When a child holds a toy's leg, an acetal gear has to ratchet over this part, which is fixed on the 3 mm steel crankshaft and takes its drive from that gear. The gear is pressed on by 7.5 N and has six radial grooves in its face, 0.9 mm deep and 2.3 mm wide with 45 degree flanks, between radii of 3.1 and 5.7 mm; slip comes at 60 to 80 mN m, in grease. The shaft is knurled where the part sits and has a collar, 4 mm across and 0.9 mm thick, that starts 0.2 mm behind the gear's face and against which the part is pushed home, while a crank's end lies 10.5 mm behind that face; 100,000 are needed a year.

Here the grip on the shaft decides the length. The hub must hold 80 mN m, and the spring pushes it away from the collar, so the press fit alone also carries 7.5 N along the shaft. I give it a sleeve 6.2 mm across behind a 12 mm disc, 9.8 mm long in all, which stops 0.7 mm short of the crank. The bore is 2.92 mm, 0.08 mm tighter than the shaft.

Six ridges, 0.85 mm high with 45 degree flanks, fill the gear's grooves and push the gear aside when it slips. The disc behind them is 2 mm thick.

A seat 4.3 mm across and 1.1 mm deep in the same face takes the collar. When the seat's floor meets the collar, the ridges stand at the right place. Moulded PA6 is tough enough for the press fit and slides well on the acetal gear.

The part in CadQuery (millimetres):

```python
"""Clutch hub."""

from math import radians, tan
import cadquery as cq

SHAFT_D = 3
PRESS = 0.08
SHAFT_COLLAR = (4, 0.9)
OUT_X = -1.5
CLUTCH_D = 12
CLUTCH_T = 2
HUB_X = 12
GATE_ROOM = 0.7  # between the clutch hub and the gate's mark on the left crank


def clutch_teeth(z, gap):
    """Six ridges with flanks of 45 degrees, which push the output gear aside against its spring at about 0.065 N m in grease."""
    tooth = (
        cq.Workplane("YZ", origin=(3.2 - 4 * gap, 0, z))
        .polyline([(-1.3 - gap, -0.2), (1.3 + gap, -0.2), (0.25 + gap, 0.85 + gap), (-0.25 - gap, 0.85 + gap)])
        .close()
        .extrude(CLUTCH_D / 2 - 3.6 + 8 * gap)
    )
    return [tooth.rotate((0, 0, 0), (0, 0, 1), 60 * k) for k in range(6)]


def make_clutch_hub():
    """It is pressed on the middle knurl of the crankshaft, up to the collar; z = 0 is the face with the ridges."""
    length = HUB_X + OUT_X - CLUTCH_T - GATE_ROOM
    end = -CLUTCH_T - length
    seat = SHAFT_COLLAR[1] + 0.2
    seat_r = (SHAFT_COLLAR[0] + 0.3) / 2
    bore_r = (SHAFT_D - PRESS) / 2
    lead = 0.3

    # half section of (radius, z)
    hub = (
        cq.Workplane("XZ")
        .polyline([
            (seat_r, 0),
            (CLUTCH_D / 2, 0),
            (CLUTCH_D / 2 - CLUTCH_T * tan(radians(1.0)), -CLUTCH_T),
            (6.2 / 2, -CLUTCH_T),
            (6.2 / 2 - length * tan(radians(0.6)), end),
            (bore_r, end),
            (bore_r, -seat - lead),
            (bore_r + lead, -seat),
            (seat_r, -seat),
        ])
        .close()
        .revolve(360, (0, 0, 0), (0, 1, 0))
    )
    for tooth in clutch_teeth(0, 0):
        hub = hub.union(tooth)
    return hub


result = make_clutch_hub()
```
